Air enters a fireplace bellows through a 24 mm hole in a flat wooden board, and needs a one-way valve on the inner face. Measured from the hole's centre, the free flat area reaches 46 mm toward the nozzle, 30 mm toward the handles and 58 mm to each side. When the bellows is shut, the opposite board is only about 3 mm away. On the opening stroke a slight suction must lift the valve; on the closing stroke it must seal against up to 2 kPa, which is 0.9 N over the hole. It should overlap the hole by at least 10 mm all round. Dust and soot are present, and 30,000 are needed each year.

A flat faux-leather flap needs no spring or frame, and at 0.8 mm it fits easily in the 3 mm left when the boards are shut. It is die-cut as a 46 mm square with 5 mm corner radii. That gives 11 mm of overlap round the hole and stays within the free area on every side.

It is stapled in one row along the edge nearest the nozzle, 18 mm from the hole's centre. The other three edges stay free, so the flap lifts by bending and does not have to stretch. Bent up 15° from just behind the staples, its free edge, 38 mm away, rises 38 x sin 15° = 10 mm.

Pressure lays it back on the board, which serves as the seat. How little suction lifts it depends on the leather's stiffness, so that must be tried on samples.

CAD program (FreeCAD, mm):

```python
"""Flap."""

import FreeCAD as App
import Part
from FreeCAD import Vector

HIDE = 0.8
FLAP_W, FLAP_R = 46, 5  # a square over the inlet, stapled along its front edge and free toward the handle

flap = Part.makeBox(FLAP_W, FLAP_W, HIDE, Vector(-FLAP_W / 2, -FLAP_W / 2, 0))
corners = [
    e for e in flap.Edges
    if abs(e.Vertexes[0].Z - e.Vertexes[1].Z) > HIDE / 2
]
result = flap.makeFillet(FLAP_R, corners)

Part.show(result)
```
